The rock cutter's spindle housing and its hydraulic motor meet at one plate, one on each face. Datum: the cutter's axis.

Ahead: the housing, 290 mm across, with a spigot of 200 mm diameter, 15 mm long, and eight M20 threads on a 245 mm circle, the first 22.5 degrees off the horizontal. Round it stands a guard tube of 406.4 mm outside diameter, welded on.

Behind: the motor's flange, 290 mm wide, 400 mm high and 30 mm thick, with a 200 mm spigot 10 mm long and four 22 mm holes on 230 × 350 mm. It covers the housing's bolt circle. Two upright side plates, outer faces 175 mm either side of the axis, are welded on from behind. The head's box reaches 220 mm above the axis. At 220 mm below it the chin plate, 366 mm wide and 40 mm thick, is welded to this plate's lower edge, and the side plates run on down behind it.

Loads: 8.4 kNm from the motor, 40 kN straight back, and 30 kN sideways 0.7 m ahead. We make six a year.

Housing and motor must share an axis or the spindle's spline will suffer. I centre both in one 200 mm bore: their spigots take 15 and 10 mm of the plate's 40, so they cannot touch.

The motor hides the housing's screws, so these go in first, from behind, and their heads are sunk: 33 mm counterbores, 21 mm deep for 20 mm heads. That leaves 19 mm under the head, and 18 once both seats are milled. Thirty kN sideways at 0.7 m is 21 kNm, about 43 kN on the worst of eight M20.

The motor's four M20 are tapped into the plate, since nuts in front would land on the guard tube and its weld. On a radius of 209 mm, 8.4 kNm is 40 kN between them, which their grip holds. Threads right through would come out under the tube's wall and weld, and the drill would cut into both. So they are blind: 26 mm of thread in a hole 32 mm deep, measured from the milled seat. The drill's point goes 5 mm further, and still leaves 2 mm of plate. Screws 55 mm long reach 25 mm in. I ask the motor's designer for that length, as 60 mm ones would jam at the thread's end before they grip.

The outline is a 366 × 440 mm rectangle with a 430 mm disc over it. It leaves 8 mm beyond the side plates and 12 mm round the tube for fillets. S355, flame-cut. The bore only centres housing and motor, and a face warped by welding would tilt them. So after welding both seats are milled flat and square to the bore, half a millimetre off each; the model shows the plate's full 40 mm. Bore and counterbores are milled then too, and the holes drilled and tapped.

The model, in OpenSCAD:

```openscad
// Head front.

$fn = 96;

SIDES = [1, -1];  // left, right
CLEAR_M20 = 22;
CUTTER_Z = 100;
HEAD_FRONT_T = 40;
HEAD_TOP = 320;
HEAD_SIDE_X = 155;
HEAD_SIDE_T = 20;
HEAD_WIDE = HEAD_SIDE_X + HEAD_SIDE_T;
HEAD_LAND = 8;
HEAD_HALF = HEAD_TOP - CUTTER_Z;
NECK = [406.4, 12.5, 215];
HOUSING_PILOT = 200;
HOUSING_CIRCLE = 245;
HOUSING_BOLTS = 8;
COUNTERBORE = [33, 21];  // DIN 974 for M20
CUTTER_MOTOR_BOLTS = [230, 350];
// diameter and depth; blind, as the guard tube is welded on in front
CUTTER_MOTOR_TAP = [20, 26];
CUTTER_MOTOR_DRILL = [17.5, 32];
eps = 0.01;

module circle_of(d, count, start = 0) {
    for (k = [0 : count - 1])
        rotate(start + 360 * k / count)
            translate([d / 2, 0])
                children();
}

module corners_of(w, h) {
    for (i = SIDES, j = SIDES)
        translate([i * w / 2, j * h / 2])
            children();
}

// A hole from the back, z = 0; size is its diameter and depth.
module blind_hole(size) {
    translate([0, 0, -eps])
        cylinder(d = size[0], h = size[1] + eps);
}

// About the cutter's axis; z = 0 is its back, where the motor lies.
module head_front() {
    difference() {
        linear_extrude(HEAD_FRONT_T)
            difference() {
                union() {
                    square([2 * (HEAD_WIDE + HEAD_LAND), 2 * HEAD_HALF], center = true);
                    circle(NECK[0] / 2 + 12, $fn = 360);
                }
                circle(d = HOUSING_PILOT, $fn = 240);
                circle_of(HOUSING_CIRCLE, HOUSING_BOLTS, 22.5)
                    circle(d = CLEAR_M20);
            }
        circle_of(HOUSING_CIRCLE, HOUSING_BOLTS, 22.5)
            blind_hole(COUNTERBORE);
        corners_of(CUTTER_MOTOR_BOLTS[0], CUTTER_MOTOR_BOLTS[1]) {
            blind_hole(CUTTER_MOTOR_TAP);
            blind_hole(CUTTER_MOTOR_DRILL);
        }
    }
}

head_front();
```
